Behind a robot's shoulder hub are the screws that hold its arm. A cover must close this opening against paint mist and give a surface that wipes clean. Fitters take it off to reach the screws and put it back, so it should need no loose parts.

Measured from the floor of the hub's shallow recess:

- the recess is 125 mm across and 2 mm deep;
- a bore of 112 mm, its mouth chamfered by 0.6 mm, runs inward for 12 mm;
- behind that the bore widens to at least 115 mm, for 8 mm or more;
- the screw heads begin about 50 mm in.

It carries no load beyond handling and wiping. The hub is aluminium. Yearly need: 1,500.

The widened bore behind the 12 mm land offers a place to snap into, so the cap is one moulding in acetal (POM), which is tough enough to flex and needs no paint. ABS flexes as well, but paint thinner softens and cracks it, and a cap that catches paint mist will be wiped with thinner. Acetal withstands that. Its mould is cut for a shrinkage of about 2%.

A disc, 122 mm across and 3 mm thick, lies in the recess with 1.5 mm of room all round and stands 1 mm proud. Its skirt reaches 16 mm in and thins from about 1.75 to 1.35 mm, so that it gives and also leaves the mould. It clears the bore by 0.15 mm at the disc and 0.35 mm at its end.

Four short beads stand 0.5 mm beyond the bore's radius and spring out behind the land. Short beads need only local bending of the skirt, where a full ring would have to shrink all round. Their fronts slope gently for pushing in. Their backs slope at 45°, so they let go without breaking. But flat on the recess floor all round, with only 1.5 mm beside it, the disc would let no blade under it. So the underside of its rim has a bevel at one bead, 12 mm wide, 3 mm in from the edge and 2 mm high there. A screwdriver blade 0.8 mm thick, held at about 40° to the disc, reaches over 1 mm under the rim. Levered on the edge of the recess, it lifts the rim by more than the 0.5 mm that draws the bead into the bore. Inside the bevel the disc still lies on 1.4 mm of floor, which keeps the mist out.

CAD program (build123d, mm):

```python
"""Shoulder cap, moulded in acetal (POM)."""

from collections import namedtuple
from build123d import *

def spun(profile):
    """A profile of (radius, z) revolved about z."""
    return Solid.revolve(Face(Wire.make_polygon([(r, 0, z) for r, z in profile])), 360, Axis.Z)


SHOULDER_HUB_OUT = -230
Cap = namedtuple("Cap", "d bore seat")
SHOULDER_CAP = Cap(122, 112, SHOULDER_HUB_OUT + 2)
CAP_LAND = 12
CAP_WALL = 3
CAP_BEAD = 0.5
CAP_SKIRT, BEAD_RADIUS = CAP_LAND + 4, 25
BEVEL_WIDTH, BEVEL_DEPTH, BEVEL_HEIGHT = 12, 3, 2  # under the rim at one bead, for a screwdriver's blade
cap = SHOULDER_CAP

r, bore = cap.d / 2, cap.bore / 2
bead = spun([(BEAD_RADIUS - 1.2, 1.2 - CAP_LAND), (BEAD_RADIUS + CAP_BEAD, -CAP_LAND - CAP_BEAD), (BEAD_RADIUS - 1.2, -CAP_SKIRT)])
# The bevel rises outward from the disc's underside. Its ends lean by 2 degrees, to leave the mould
half, low = BEVEL_WIDTH / 2, -2 * BEVEL_HEIGHT
bevel_end = [(r - BEVEL_DEPTH, y, z) for y, z in ((-half - 0.15, low), (half + 0.15, low), (half, 0), (-half, 0))]
bevel = Solid.extrude(Face(Wire.make_polygon(bevel_end)), Vector(2 * BEVEL_DEPTH, 0, 2 * BEVEL_HEIGHT))
with BuildPart() as piece:
    with PolarLocations(bore - BEAD_RADIUS, 4, 45):
        add(bead)
    Cylinder(bore - 1, 2 * CAP_SKIRT, mode=Mode.SUBTRACT)
    with BuildSketch(Plane.XZ):
        Polygon((0, 0), (bore - 1.9, 0), (bore - 1.7, -CAP_SKIRT), (bore - 0.35, -CAP_SKIRT), (bore - 0.15, 0), (r, 0), (r - 0.05, CAP_WALL - 1), (r - 1, CAP_WALL), (0, CAP_WALL), align=None)
        fillet(vertices().filter_by_position(Axis.Y, 0, 0).filter_by_position(Axis.X, 1, bore), 0.5)
    revolve(axis=Axis.Z)
    add(Rot(0, 0, 45) * bevel, mode=Mode.SUBTRACT)

result = piece.part
```
